- Upright link of a camera head. It hangs from the pan arm and holds the roll motor at its foot.
- Datum: roll axis, and the motor's output face toward the cameras.
- Pan arm: underside 160 mm above the axis, 32 mm wide. A cable channel in it, 22 mm wide and 17 mm deep, leaves two flat 5 mm rims for the post. The channel's roof has a fore-and-aft slot for M5 screws, open to the sky. The post slides there for balance.
- Motor, measured back from the face: ball bearing 32 x 7 from 1.5 mm; stator 50 x 14 from 12 mm; a cap at 33 mm with four M2 screws on a 54 mm circle.
- A 4 mm pin on the turning yoke, 21.5 mm off axis, reaches 2.5 mm into the post. At zero roll it stands level with the axis, on the right looking toward the cameras. Roll must end just past ±45°.
- A controller box sits behind, with M3 screws 46 and 60 mm up. A 4 mm lead runs from the pan arm into it, 130 mm up.
- 3 g bumps give 24 N m of forward bending.
- Outdoors; 20 a year.

Motor seat and post are one milled piece of 6061, so no joint lies between bearing and pan arm. The foot is a cup of 58 mm diameter and 33 mm depth. Its bores step up toward the rear, so bearing and stator seats are cut in one setting and stay in line. The stator's bore is 0.05 mm over size for adhesive.

The post is as wide as the pan arm, 32 mm. A pocket from the rear leaves 5 mm walls. Even there 24 N m gives only about 10 MPa, so the pocket saves weight cheaply. It is also the lead's way: an 8.5 mm hole enters from the top, and the box covers the opening. The hole lies under the pan arm's open slot, with 2.25 mm free all round the 4 mm lead; unsealed, it lets in rain, which the lead takes on into the box. So neutral-cure silicone fills the hole's top 5 mm round the lead. It goes in before the pan arm covers the hole, with slack left in the lead above it for the balance slide. The rain then runs off the post's top and down its back, so a bead of the same silicone closes the joint between post and box, across the top and down both sides.

Two M5 threads in the top lie 7 and 26 mm behind the front face. The front one takes the pull of the overhanging cameras.

A curved groove, 5 mm wide and 3 mm deep, stops the yoke's pin at about 47°.

The model, in FreeCAD:

```python
"""Gimbal post, drawn lying: x runs up the post from the roll axis, z toward the cameras from the output face, y to the right looking that way."""

import math
import FreeCAD as App
import Part
from FreeCAD import Vector

PITCH = {2: 0.4, 3: 0.5, 4: 0.7, 5: 0.8, 6: 1, 8: 1.25, 12: 1.5, 16: 1.5}
LEAD_IN = 0.4  # chamfer at the mouths of the bearing's and the stator's seats
LIGHT_PRESS = 0.01
BOND_GAP = 0.05  # for retaining compound
PAN_Z = 806
ROLL_Z = 620
ROLL_RANGE = (-45, 45)
END_PIN_R = 21.5
END_GROOVE_W = 5
END_GROOVE_DEPTH = 3
OVERRUN = 1
CUP_D = 58
CUP_H = 33
CUP_PCD = 54
CUP_STATOR_Z = -12
CUP_STEPS = [(27, 0), (32 - LIGHT_PRESS, -1.5), (48.8, -7), (50 + BOND_GAP, CUP_STATOR_Z)]  # diameter, floor
LINK_W = 32
LINK_WALL = 5
LINK_EDGE_R = 3
PAN_ARM_H = 26
POST_L = PAN_Z - PAN_ARM_H - ROLL_Z
POST_BORE, POST_BOLTS, POST_POCKET, CASE_BOLTS = 8.5, (-7, -26), (70, 142), (46, 60)  # depth in the post; heights above the roll axis
UP = Vector(0, 0, 1)
DOWN = Vector(0, 0, -1)


def polar(radius, angles):
    return [Vector(radius * math.cos(math.radians(a)), radius * math.sin(math.radians(a)), 0) for a in angles]


def circle_of(pcd, count, first=0):
    return polar(pcd / 2, [first + 360 * k / count for k in range(count)])


def hole(d, depth, mouth, direction, lead_in=0):
    tools = [Part.makeCylinder(d / 2, depth, mouth, direction)]
    if lead_in:
        tools.append(Part.makeCone(d / 2 + lead_in, d / 2, lead_in, mouth, direction))
    return tools


def tapped(d, depth, mouth, direction):
    """A blind thread, drilled three pitches deeper."""
    return hole(d, depth, mouth, direction) + hole(d - PITCH[d], depth + 3 * PITCH[d], mouth, direction)


def motor_link(length, width, depth):
    """A beam along +x from a motor's cup; the output face is z = 0."""
    cup = Part.makeCylinder(CUP_D / 2, depth, Vector(0, 0, -depth))
    beam = Part.makeBox(length, width, depth, Vector(0, -width / 2, -depth))
    link = cup.fuse(beam).removeSplitter()
    corners = [
        e for e in link.Edges
        if abs(e.CenterOfMass.z + depth / 2) < 0.001 and 0 < e.CenterOfMass.x < CUP_D / 2
    ]
    return link.makeFillet(12, corners)


def motor_cup():
    """Seats for the output bearing and the stator, and the cap's threads."""
    tools = []
    for (d, floor), mouth in zip(CUP_STEPS, [z for _, z in CUP_STEPS[1:]] + [-CUP_H]):
        lead_in = LEAD_IN * (d in (CUP_STEPS[1][0], CUP_STEPS[3][0]))
        tools += hole(d, floor - mouth, Vector(0, 0, mouth), UP, lead_in)
    for p in circle_of(CUP_PCD, 4, 45):
        tools += tapped(2, 6.5, p + Vector(0, 0, -CUP_H), UP)
    return tools


def end_arc(pin_angle, turns):
    """Three angles along the groove in a motor's output face."""
    return (pin_angle + turns[0] - OVERRUN, pin_angle + sum(turns) / 2, pin_angle + turns[1] + OVERRUN)


ROLL_ARC = end_arc(90, ROLL_RANGE)


def end_groove(arc):
    r = END_GROOVE_W / 2
    inner = polar(END_PIN_R - r, arc)
    outer = polar(END_PIN_R + r, arc)
    start, _, end = polar(END_PIN_R, arc)
    start_tip = start + polar(r, [arc[0] - 90])[0]
    end_tip = end + polar(r, [arc[2] + 90])[0]
    groove = Part.Wire([
        Part.Arc(outer[0], outer[1], outer[2]).toShape(),
        Part.Arc(outer[2], end_tip, inner[2]).toShape(),
        Part.Arc(inner[2], inner[1], inner[0]).toShape(),
        Part.Arc(inner[0], start_tip, outer[0]).toShape(),
    ])
    return Part.Face(groove).extrude(DOWN * END_GROOVE_DEPTH)


def pocket(x0, x1, width, z0, z1):
    box = Part.makeBox(x1 - x0, width, z1 - z0, Vector(x0, -width / 2, z0))
    corners = [e for e in box.Edges if abs(e.CenterOfMass.z - (z0 + z1) / 2) < 0.001]
    return box.makeFillet(min(5.5, width / 2 - 0.01), corners)


post = motor_link(POST_L, LINK_W, CUP_H)
post = post.makeFillet(
    LINK_EDGE_R,
    [e for e in post.Edges if e.CenterOfMass.z > -0.001 and e.CenterOfMass.x < POST_L - 1],
)

cuts = motor_cup()
cuts.append(end_groove(ROLL_ARC))
cuts.append(pocket(*POST_POCKET, LINK_W - 2 * LINK_WALL, -CUP_H, -LINK_WALL))
for z in POST_BOLTS:
    cuts += tapped(5, 11, Vector(POST_L, 0, z), Vector(-1, 0, 0))
# cable way, its top sealed round the lead with silicone
cuts += hole(POST_BORE, POST_L - POST_POCKET[1] + 1, Vector(POST_L, 0, -CUP_H / 2), Vector(-1, 0, 0))
for x in CASE_BOLTS:
    cuts += tapped(3, 7, Vector(x, 0, -CUP_H), UP)

for tool in cuts:
    post = post.cut(tool)

result = post.removeSplitter()
Part.show(result)
```
